A motor driver board, 148 x 170 x 1.6 mm, gives off its heat along its two long edges, on the underside between 47 and 74 mm from the centreline. Design the part that carries one edge and cools it. The board has M3 clearance holes 62 mm from the centreline, at -78, 0 and 78 mm along it, and a soft thermal pad goes between. Below is a flat aluminium plate with M4 threads, also 62 mm out, at ±91 mm along. Neighbouring modules begin 94 mm from the centreline. The board is screwed on first, and the pair then goes onto the plate. The box is closed and has no fan. Two per vehicle make 200 a year.

With no fan, heat has two ways out: into the plate below and into the air beside the board. A constant section serves both, so the part is sawn from a finned 6063 extrusion, then drilled and tapped.

The base is 6 mm thick and 46 mm wide, from 47 to 93 mm off the centreline. Its inner part is a flat land under the board. Three fins, 24 mm high and 2.4 mm thick, start 1.6 mm beyond the board's edge, so they rise past it. Their faces add 3 x 2 x 24 x 196 = 28,000 mm². Whether that is enough needs a bench test.

At 196 mm long, the rail leaves its M4 screws clear of the board's ends. Those holes are 5 mm wide, because the board has already fixed the distance between the two rails.

The part in CadQuery (millimetres):

```python
"""Heat sink: x runs outward from the rail's inner edge, which lies RAIL_X off the board's centreline, y along the board from its middle, z up from the plate."""

import cadquery as cq

RAIL_X, RAIL_W, RAIL_L, RAIL_BASE, RAIL_HOLE = 47, 46, 196, 6, 5  # the rails go onto the board first, and find their place on the plate in wide holes
FIN_T, FIN_H, FIN_PITCH, FINS = 2.4, 24, 7.5, 3
BOARD_SCREW_X, BOARD_SCREW_Y, RAIL_SCREW_Y = 62, (-78, 0, 78), (-91, 91)

FIN_FROM = [RAIL_W - FIN_T - k * FIN_PITCH for k in range(FINS)]
RAIL_SECTION = [(0, 0), (RAIL_W, 0), *[p for x in FIN_FROM for p in [(x + FIN_T, RAIL_BASE), (x + FIN_T, RAIL_BASE + FIN_H), (x, RAIL_BASE + FIN_H), (x, RAIL_BASE)]][1:], (0, RAIL_BASE)]
RAIL_HOLE_X = BOARD_SCREW_X - RAIL_X

rail = (
    cq.Workplane("XZ")
    .polyline(RAIL_SECTION)
    .close()
    .extrude(RAIL_L / 2, both=True)
    .copyWorkplane(cq.Workplane("XY", origin=(0, 0, RAIL_BASE)))
    .pushPoints([(RAIL_HOLE_X, y) for y in BOARD_SCREW_Y])
    .hole(3)  # M3
    .pushPoints([(RAIL_HOLE_X, y) for y in RAIL_SCREW_Y])
    .hole(RAIL_HOLE)
)

result = rail
```
